A benchtop test machine has a service opening in the back of its electrical cabinet. This part closes it and lets cooling air through.

- The opening is 260 mm wide and 180 mm high, in a painted wall of 1.5 mm steel. All positions are from its middle.
- Four M4 nuts sit in the wall at 141 mm to each side and 80 mm up and down.
- A fan elsewhere in the wall moves 64 m³/h. Its 76 mm bore must not be throttled here.
- There is 230 V inside: fingers must stay out.
- An earth stud will be welded to the inner face, 68 mm below the middle, and needs plain metal 12 mm across.
- Other fittings leave room for 316 x 240 mm.
- 120 a year.

This is a flat plate with holes, so I laser cut it from 1.5 mm DC01, the gauge of the wall, and powder coat it to match. No bend is needed.

At 300 x 210 mm it overlaps the opening by 20 mm at the sides and 15 mm above and below, which covers the nuts. Four 4.5 mm holes take the M4 screws.

For the air I cut 24 slots of 50 x 5 mm, in three columns of eight. Each is 245 mm², 5,870 mm² in all, against 4,540 mm² for the fan's bore. At 64 m³/h the air passes at about 3 m/s. A slot 5 mm wide keeps a finger out.

The slots end 44.5 mm above and below the middle. The band under them stays whole, and there the earth stud has its plain metal: a spot 12 mm across on the inner face, 68 mm below the middle, is masked before the powder coating.

CAD program (build123d, mm):

```python
"""Rear cover."""

from build123d import *

CLEAR = {3: 3.4, 4: 4.5, 5: 5.5, 6: 6.6}
SHEET = 1.5
REAR_COVER = (300, 210)
COVER_SCREWS = [(x, y) for x in (-141, 141) for y in (-80, 80)]
VENT, VENT_PITCH, VENT_COUNT = (50, 5), (70, 12), (3, 8)

with BuildPart() as cover:
    with BuildSketch():
        RectangleRounded(*REAR_COVER, 4)
        with GridLocations(*VENT_PITCH, *VENT_COUNT):
            SlotOverall(*VENT, mode=Mode.SUBTRACT)
        with Locations(*COVER_SCREWS):
            Circle(CLEAR[4] / 2, mode=Mode.SUBTRACT)
    extrude(amount=SHEET)

result = cover.part
```
